Two screwdriving heads run along this bridge member, 300 a year, between uprights 660 mm apart. From the middle of the plane on which the rails lie (y back, z up), each upright offers four M6 screws at y 20 and 45, z ±42, and two 6 mm dowels at y 8, z ±38; two 15 mm miniature rails, 640 mm long with M3 holes every 40 mm, lie at z ±38; two NEMA 23 motors, 96 mm long, stand with flanges at y 14, x ±30 and shafts forward, driving belts between the rails to idlers at x ±312 adjustable by ±3 mm. Each bit hangs 170 mm in front, 75 mm or more from the middle, and is pushed up with 83 N; fingers must not reach the belts from above or below, where the carriages have slots at z ±53.5 to ±57.5, forward to y −20. In front of these slots, the edges of a front cover come back to y −31.5.

The beam also carries a middle stop for the carriages, on two M4 screws from the front at x 0, z ±11; two home sensors on top, each on two M3 screws at x ±308, y 15.1 and 22.1; and a cable tray above and its cover below, each on three M4 screws at x 0 and ±220, y 32.5.

Both heads pushing near the middle twist the beam about its axis, some 30 mm behind the rails' plane, with 2 × 83 × 0.2 = 33 N m, so the section must be closed. A hollow 6061-T6 extrusion, 104 mm high over its box, does this. Its torsion constant is about 1.4 × 10⁶ mm⁴, and the bits rise about 0.02 mm.

Screw ports for the M6 threads run through thick corners. An 8 mm front wall carries motors and idlers. Thin lips at top and bottom run in the carriages' slots to keep fingers out. Lips to y −19, which would suit slots to y −20, would leave a gap of 12.5 mm to the front cover, only 43 mm from the belts. So the lips reach to y −22. The carriages' designer is asked to deepen the slots to y −23, which leaves 5 mm of metal in front of them, and the cover's designer to bring its edges back to y −29. That leaves a gap of 7 mm. Up to 8 mm a finger can't reach the belts, so 1 mm is left for tolerances. Both changes must be settled before the die is cut: the lips don't fit into slots to y −20, and with the cover's edges at y −31.5 the gap would still be 9.5 mm.

The die leaves 0.5 mm on both rail seats and on a 2.5 mm shoulder under the upper rail, and one set-up mills them all. The upper rail lies against the shoulder; the lower one is set to it.

A window of 122 × 62 mm in the rear wall lets the motors in. It lies between the bits, so most of their torque bypasses it. The idlers' slots allow ±3 mm.

CAD program (CadQuery, mm):

```python
"""Beam."""

import math
import cadquery as cq

RIGHT = (1, 0, 0)
FRONT = (0, -1, 0)
BACK = (0, 1, 0)
DOWN = (0, 0, -1)
UP = (0, 0, 1)
SIDES = (-1, 1)
SKIN = 1.21
PANEL = 1.52
PITCH = {3: 0.5, 4: 0.7, 5: 0.8, 6: 1, 8: 1.25}
CLEARANCE = {3: 3.4, 4: 4.5, 5: 5.5, 6: 6.6, 8: 9}


def grid(xs, ys, zs):
    """Every point with these coordinates; a plain number stands for one."""
    xs, ys, zs = [v if isinstance(v, (list, tuple)) else [v] for v in (xs, ys, zs)]
    return [(x, y, z) for x in xs for y in ys for z in zs]


def pair(half, middle=0):
    return (middle - half, middle + half)


def row(count, pitch, middle=0):
    return [middle + (k - (count - 1) / 2) * pitch for k in range(count)]


MINI_15 = {"w": 15, "h": 10, "pitch": 40, "sink": 4.5}
SHOULDER_W, SHOULDER_H = 3.5, 2.5  # the machined edge that a master rail lies against
STEPPER_HOLES = 47.14
STEPPER_PILOT = 38.1
STEPPER_FLANGE = 5
DRIVE_WALL = 8  # the wall that carries motor and idler
IDLER_TAKE_UP = 3
SENSOR_HOLE = (3.5, 10)
SENSOR_FOOT = 3
CORE = 330
Y_X = 185
TABLE_W = 200
BEAM_HALF = 52
BEAM_WEB = 6
BEAM_BACK = 54
BEAM_WALL = 5
X_RAIL_Z = 38
BEAM_INSIDE = BEAM_WEB + DRIVE_WALL
# screw patterns: points, way, d, length, grip
BEAM_FIX = (grid(CORE, (20, 45), pair(42)), RIGHT, 6, 20, 6.2)  # right side
# dowel pattern: points, way, d, deep
BEAM_DOWELS = (grid(CORE, 8, pair(X_RAIL_Z)), RIGHT, 6, 8)  # right side
BEAM_LIP = -22  # to keep fingers from the belts; needs the carriages' slots deepened from y -20 to -23, and the front cover's edges brought back from y -31.5 to -29
BEAM_LIP_Z = (54.5, 56.5)
BEAM_LIP_ROOT = 9
HEAD_X = Y_X + TABLE_W / 2
X_MOTOR_X = 30
X_CENTRES = 282
X_IDLER_X = X_MOTOR_X + X_CENTRES
X_CLAMP_IN = 12  # belt clamp and flag stand this far inboard of the carriage's middle, clear of the idler
X_FLAG_Y = 18
X_SENSOR_X = HEAD_X - X_CLAMP_IN + 25
X_RAIL_FIX = (grid(row(16, MINI_15["pitch"]), 0, pair(X_RAIL_Z)), FRONT, 3, 12, MINI_15["h"] - MINI_15["sink"])
X_MOTOR_FIX = (grid(pair(STEPPER_HOLES / 2, X_MOTOR_X), BEAM_INSIDE, pair(STEPPER_HOLES / 2)), BACK, 5, 12, STEPPER_FLANGE)  # right side, as the next
X_SENSOR_FIX = (grid(X_SENSOR_X + SENSOR_HOLE[1], pair(SENSOR_HOLE[0], X_FLAG_Y + SKIN / 2), BEAM_HALF), UP, 3, 8, SENSOR_FOOT)
STOP_FIX = (grid(0, BEAM_WEB, pair(11)), FRONT, 4, 30, 23)
GUTTER_TOP_FIX = (grid(row(3, 220), 32.5, BEAM_HALF), UP, 4, 6, PANEL)
GUTTER_LOW_FIX = (grid(row(3, 220), 32.5, -BEAM_HALF), DOWN, 4, 6, PANEL)


def handed(fix, side):
    """A right-hand screw pattern, for either side."""
    points, way, *sizes = fix
    return ([(side * x, y, z) for x, y, z in points], (side * way[0], *way[1:]), *sizes)


def outline(corners):
    """A sketch through corners (u, v) or (u, v, radius)."""
    points = [c[:2] for c in corners]
    sketch = cq.Sketch().polygon(points + points[:1])
    for u, v, radius in [c for c in corners if len(c) == 3]:
        sketch = sketch.reset().vertices(cq.selectors.NearestToPointSelector((u, v, 0))).fillet(radius)
    return sketch.reset()


def drill(part, points, way, d, depth):
    hole = cq.Solid.makeCylinder(d / 2, depth, dir=cq.Vector(*way))
    return part.cut(cq.Workplane("XY").pushPoints(points).eachpoint(hole))


def tapped(part, fix, through=None):
    """The threads of a screw pattern: through a wall, or blind with room under the tip."""
    points, way, d, length, grip = fix
    into = tuple(-v for v in way)
    depth = through or math.ceil(length - grip + 1.5 * PITCH[d])
    part = drill(part, points, into, d, depth)
    if not through:
        part = drill(part, points, into, round(d - PITCH[d], 1), depth + 2 * PITCH[d])
    return part


def reamed(part, dowels):
    """The holes of a dowel pattern, beyond the joint."""
    points, way, d, deep = dowels
    return drill(part, points, tuple(-v for v in way), d, deep + 2)


def beam_section():
    """The outline of the beam and that of the hollow in it."""
    top, back, boss, edge = BEAM_HALF - BEAM_WALL, BEAM_BACK - BEAM_WALL, 36, X_RAIL_Z - MINI_15["w"] / 2
    outer = [(BEAM_BACK, BEAM_HALF, 2), (BEAM_LIP_ROOT, BEAM_HALF, 1), (BEAM_LIP_ROOT, BEAM_LIP_Z[1], 2), (BEAM_LIP, BEAM_LIP_Z[1], 0.8), (BEAM_LIP, BEAM_LIP_Z[0], 0.8), (BEAM_WEB, BEAM_LIP_Z[0], 1),
             (BEAM_WEB, X_RAIL_Z + 9, 1), (0, X_RAIL_Z + 9)]
    shoulder = [(0, edge), (-SHOULDER_H, edge), (-SHOULDER_H, edge - SHOULDER_W, 0.5), (BEAM_WEB, edge - SHOULDER_W, 1)]
    plain = [(0, X_RAIL_Z - 9), (BEAM_WEB, X_RAIL_Z - 9, 1)]
    inner = [(back, boss, 2), (39, boss, 3), (39, top, 2), (26, top, 2), (26, boss, 3), (BEAM_INSIDE, boss, 2)]
    return [outline(upper + [(y, -z, *r) for y, z, *r in reversed(lower)]) for upper, lower in ((outer + shoulder, outer + plain), (inner, inner))]


shell, void = beam_section()
end = cq.Workplane("YZ", origin=(-CORE, 0, 0))
beam = end.placeSketch(shell).extrude(2 * CORE)
beam = beam.cut(end.placeSketch(void).extrude(2 * CORE))
port_points, _, port_d, *_ = BEAM_FIX
beam = beam.cut(
    end.pushPoints([(y, z) for _, y, z in port_points])
    .circle((port_d - PITCH[port_d]) / 2)
    .extrude(2 * CORE)
)  # screw ports

# the motors stand in this window
window = (
    cq.Workplane("XZ", origin=(0, BEAM_BACK, 0))
    .rect(2 * (2 * X_MOTOR_X + 1), 2 * (X_MOTOR_X + 1))
    .extrude(BEAM_WALL)
    .edges("|Y")
    .fillet(5)
)
beam = beam.cut(window)
beam = drill(beam, grid(pair(X_MOTOR_X), BEAM_WEB, 0), BACK, STEPPER_PILOT + 0.1, DRIVE_WALL)  # NEMA 23 mounts
idler_slots = (
    cq.Workplane("XZ", origin=(0, BEAM_WEB, 0))
    .pushPoints([(x, 0) for x in pair(X_IDLER_X)])
    .slot2D(2 * IDLER_TAKE_UP + CLEARANCE[5], CLEARANCE[5])
    .extrude(-DRIVE_WALL)
)
beam = beam.cut(idler_slots)

for side in SIDES:
    beam = tapped(beam, handed(BEAM_FIX, side), 16)
    beam = reamed(beam, handed(BEAM_DOWELS, side))
    beam = tapped(beam, handed(X_MOTOR_FIX, side), DRIVE_WALL)
    beam = tapped(beam, handed(X_SENSOR_FIX, side))
beam = tapped(beam, X_RAIL_FIX)
beam = tapped(beam, STOP_FIX, DRIVE_WALL)
beam = tapped(beam, GUTTER_TOP_FIX, BEAM_WALL)
beam = tapped(beam, GUTTER_LOW_FIX, BEAM_WALL)

result = beam
```
